This pin is the hinge of a thumb-operated hair clamp that swings 20° and is made 100,000 times a year. From the outer face of the near plastic ear, the ears lie at 0 to 2.9 mm and 21.1 to 24 mm with 3.1 mm holes, the near one opening into a recess 4 mm across and 1 mm deep; the lever's two cheeks lie at 3.2 to 5 mm and 19 to 20.8 mm with 3.2 mm holes. A hard thumb puts about 220 N across it, shared by both ears; damp hair and air of up to 130 °C surround it, and it must never work loose.

A press fit would rely on plastic that creeps when hot, so the pin is held by shape at both ends, as a semi-tubular rivet. It is cold headed from stainless steel 304, which stands the damp.

The 3 mm shank turns freely in the lever. Each ear takes 110 N, up to 2.7 mm from the nearest cheek's middle: 300 N mm, or some 110 MPa in bending, below the steel's yield.

The head is 3.7 mm across and 0.8 mm high, so it sits 0.2 mm below the near ear's face and cannot catch hair. The shank is 23 mm long from under the head to the far ear's face. The tail is hollowed to 2 mm, which leaves a 0.5 mm wall that rolls outward at low force and spares the plastic. The rolled rim is 4.4 mm across, stands 0.5 mm proud and is rounded.

The part in CadQuery (millimetres):

```python
"""Pivot pin. Its origin is under the head; it is drawn as set."""

import cadquery as cq

COLLAR_R = 12
PIN_D = 3
HEAD_D, HEAD_H, HEAD_EDGE, HEAD_SEAT = 3.7, 0.8, 0.2, 1
PIN_L = 2 * COLLAR_R - HEAD_SEAT
ROLL_D, ROLL_H, TAIL_BORE, TAIL_DEPTH = 4.4, 0.5, 2, 1  # its tail is rolled over the far ear

floor, end = TAIL_DEPTH - PIN_L, -PIN_L - ROLL_H
pin = (
    cq.Workplane("XZ")
    .polyline([
        (0, floor), (TAIL_BORE / 2, floor), (TAIL_BORE / 2, end), (ROLL_D / 2, end), (ROLL_D / 2, -PIN_L), (PIN_D / 2, -PIN_L),
        (PIN_D / 2, 0), (HEAD_D / 2, 0), (HEAD_D / 2, HEAD_H), (0, HEAD_H),
    ])
    .close()
    .revolve(360, (0, 0, 0), (0, 1, 0))
    .faces(">Z").edges().fillet(HEAD_EDGE)
    .faces("<Z").edges().fillet(0.9 * ROLL_H)
)

result = pin
```
